A small action camera has to hang under the flat bottom cap of a drone's hull and look straight down. The cap is part of the pressure hull, of polycarbonate 4 mm thick, and may not be drilled for this.

The camera's body is 26 mm wide, 18 deep and 90 long, and lies along Y. Its lens head, 26 mm deep, takes up one end and begins 17 mm from the body's middle. A 1/4-20 thread, 6.5 mm deep, sits in the middle of the underside; the screw is 7.9 mm long with a head 9.5 mm across and 2 mm high. Centre the camera under the cap. Fittings on the cap leave 20 mm free to each side of the centre line, but only 13.5 mm on one side from 20 to 36 mm toward the lens.

Camera mass is 50 g, landings reach 3 g, and the craft swims on its side. Students take the camera off often. Five a year.

Since the cap may not be drilled, the holder is bonded to it, with an epoxy that its maker allows on polycarbonate; superglue or solvent cement could craze the hull. The load is only 1.5 N at 3 g, and a flat top of about 26 × 28 mm gives more than 700 mm² of glue.

The camera slides lengthwise into a rectangular sleeve, 26.8 × 18.6 mm inside with 2 mm walls. The sleeve is 28 mm long and ends 3 mm short of the lens head. It carries the camera in every attitude, and the screw has to stop it sliding and swinging. With 0.4 mm of play a side, the loose camera can swing 0.4 × 36 / 14 = 1.0 mm at 36 mm from the middle, and only 0.5 mm is free beside the fitting there. So the camera is held straight, with a gap to the fitting in sight, each time the screw is tightened.

Under the sleeve a pad makes the floor 5 mm thick, so the screw's head can sink in flush. That leaves 3 mm under the head and puts 4.9 mm of thread into the camera, short of the bottom of its 6.5 mm hole. Nylon powder printing makes the closed sleeve and the pad in one piece, without tooling.

The part in CadQuery (millimetres):

```python
"""Camera holder."""

import cadquery as cq

PRINT_PLAY = 0.4  # a side, where a printed face must pass another piece
AIR_CAMERA = (26, 90, 18)
HOLDER_L = 28
HOLDER_WALL = 2
HOLDER_PAD, HOLDER_GAP = 5, 0.6
MOUNT_D = 6.35
MOUNT_HEAD = (9.5, 2)

width, depth = AIR_CAMERA[0] + 2 * PRINT_PLAY, AIR_CAMERA[2] + HOLDER_GAP
middle = (0, 0, -depth / 2 - HOLDER_WALL)

pad = cq.Workplane("XY", origin=(0, 0, -depth - HOLDER_WALL - HOLDER_PAD)).box(
    14, HOLDER_L - 6, HOLDER_PAD, centered=(True, True, False)
)
holder = (
    cq.Workplane("XY", origin=middle)
    .box(width + 2 * HOLDER_WALL, HOLDER_L, depth + 2 * HOLDER_WALL)
    .edges("|Y")
    .fillet(2.5)
    .cut(cq.Workplane("XY", origin=middle).box(width, HOLDER_L + 2, depth))
    .union(pad)
    .faces("<Z")
    .workplane(origin=(0, 0, 0))
    .cboreHole(
        MOUNT_D + 2 * PRINT_PLAY,
        MOUNT_HEAD[0] + 2 * PRINT_PLAY,
        MOUNT_HEAD[1],
        depth=HOLDER_PAD,
    )
)

result = holder
```
